A driverless stacker finds its way with a scanner on top of its mast. A bracket must hold it, along with two radio aerials. The datum is the middle of the mast's top crosspiece, at its front face and lower edge.
1. The crosspiece has two M8 threads at x = ±80, 57.5 up.
2. The scanner weighs 2.4 kg and stands on a base 100 mm square. It is held from below by four M6 screws on a 70 mm square, and its lead leaves through the base's middle.
3. It looks out all round between 105 and 155 above its base. With the mast lowered, other parts behind it reach 208 up.
4. The aerials have M12 studs and should stand 100 or more from the scanner's middle.
5. The scanner must stay level, since it measures to walls tens of metres away.

Required: 120 a year.

To see over the lowered mast, the scanner's base must stand at least 103 up. I put it at 125, which gives the view 22 mm of clearance. The scanner's middle is 70 in front of the crosspiece, so its base stands 20 clear of it.

An angle does this with one bend: a leg against the crosspiece and a shelf 130 deep. It is 5 mm S235, laser-cut and bent, then tumbled. The width of 270 gives the aerials their places, 110 to each side, and also makes the bracket stiff. Under the scanner's weight the shelf tips by only about 0.015 degrees, some 5 mm at 20 m.

The M8 holes are 9 mm, so there is a little play to level the bracket from side to side before tightening. Fore and aft the bend sets the level, and that play can't correct it: a bend 1 degree off square, which is usual, puts the beam 350 mm off at 20 m. So the scanner is levelled that way with shim washers between its base and the shelf, on its two front or two rear screws; the base then tips on its far edge, about 80 mm from the washers, so 1 degree takes 1.4 mm. A 20 mm hole in the middle passes the scanner's lead straight down, and 12.5 mm holes take the aerials' studs. Every screw is reached from the front or from below.

CAD program (CadQuery, mm):

```python
"""Laser bracket. Its origin is on the front of the top tie's lower edge."""

import cadquery as cq

WALL_T = 10
REAR_WALL_Y = 790
TIE_H = 115
TIE_Y = REAR_WALL_Y + WALL_T
TOP_TIE_Z = 2725
BRACKET_T = 5
LASER_Y = 730
LASER_Z = 2850
ANTENNA_X = 110
LASER_HOLES = [(x, y) for x in (-35, 35) for y in (-35, 35)]
SIDES = (-1, 1)
CLEAR = {3: 3.4, 4: 4.5, 5: 5.5, 6: 6.6, 8: 9, 10: 11, 12: 13.5, 16: 17.5}  # ISO 273, medium


def pair(x, z, apart):
    return [(x - apart / 2, z), (x + apart / 2, z)]


LASER_FOOT = pair(0, TIE_H / 2, 160)

top, front = LASER_Z - TOP_TIE_Z, LASER_Y - TIE_Y

bracket = (
    cq.Workplane("YZ")
    .polyline([
        (0, 30),
        (0, top),
        (front - 60, top),
        (front - 60, top - BRACKET_T),
        (-BRACKET_T, top - BRACKET_T),
        (-BRACKET_T, 30),
    ])
    .close()
    .extrude(ANTENNA_X + 25, both=True)
)
bracket = bracket.edges(cq.selectors.NearestToPointSelector((0, -BRACKET_T, top - BRACKET_T))).fillet(BRACKET_T)
bracket = bracket.edges("|X and >Y and >Z").fillet(2 * BRACKET_T)

bracket = (
    bracket
    .copyWorkplane(cq.Workplane("XZ", origin=(0, -BRACKET_T, 0)))
    .pushPoints(LASER_FOOT)
    .hole(CLEAR[8])
    .copyWorkplane(cq.Workplane("XY", origin=(0, front, top)))
    .pushPoints(LASER_HOLES)
    .hole(CLEAR[6])
    .copyWorkplane(cq.Workplane("XY", origin=(0, front, top)))
    .pushPoints([(0, 0)])
    .hole(20)
    .copyWorkplane(cq.Workplane("XY", origin=(0, front, top)))
    .pushPoints([(side * ANTENNA_X, 0) for side in SIDES])
    .hole(12.5)
)

result = bracket
```
